Spray nozzles and a hose fitting screw into a water tube on a washing head. The tube's wall is too thin for their threads, so each needs a threaded seat.

- The tube is 20 mm square aluminium with a 2 mm wall. Each place has a 12.2 mm hole in the middle of a flat side.
- Nozzles and fitting have G1/8 threads 6 mm long, and seal with thread sealant.
- The seat is joined to the tube permanently and watertight, all round.
- Water at 3 bar pushes each nozzle out with about 22 N.
- Nothing may stand into the tube's bore.
- Five per head, 250 a year.

In the bare wall, G1/8 would have only 2 / 0.907 = 2.2 turns. A turned boss gives it proper length. I make it of 6061-T6, so that it can be TIG-welded to the aluminium tube.

A 12 mm spigot, 2 mm long, drops into the tube's hole. It centres the boss for welding and ends flush with the inside wall. Above it the boss is 15 mm in diameter and 7 mm high, which leaves 2.5 mm of the tube's flat on each side for the weld.

The hole runs through, so there are 9 mm of thread for a 6 mm nozzle thread. It is drilled and tapped after welding, because welding heat would distort a finished thread. In the boss the wall round the thread is 2.6 mm, far more than 22 N needs.

The part in CadQuery (millimetres):

```python
"""Manifold port."""

import cadquery as cq

G18 = 9.73
LEAD_IN = 0.5
MANIFOLD_WALL = 2
PORT_D = 15
PORT_HEIGHT = 7
PORT_SPIGOT = 12

port = (
    cq.Workplane("XY")
    .circle(PORT_D / 2)
    .extrude(PORT_HEIGHT)
    .faces("<Z")
    .workplane()
    .circle(PORT_SPIGOT / 2)
    .extrude(MANIFOLD_WALL)
    .faces("<Z or >Z")
    .edges()
    .chamfer(LEAD_IN)
    .faces(">Z")
    .workplane()
    .hole(G18)
)

result = port
```
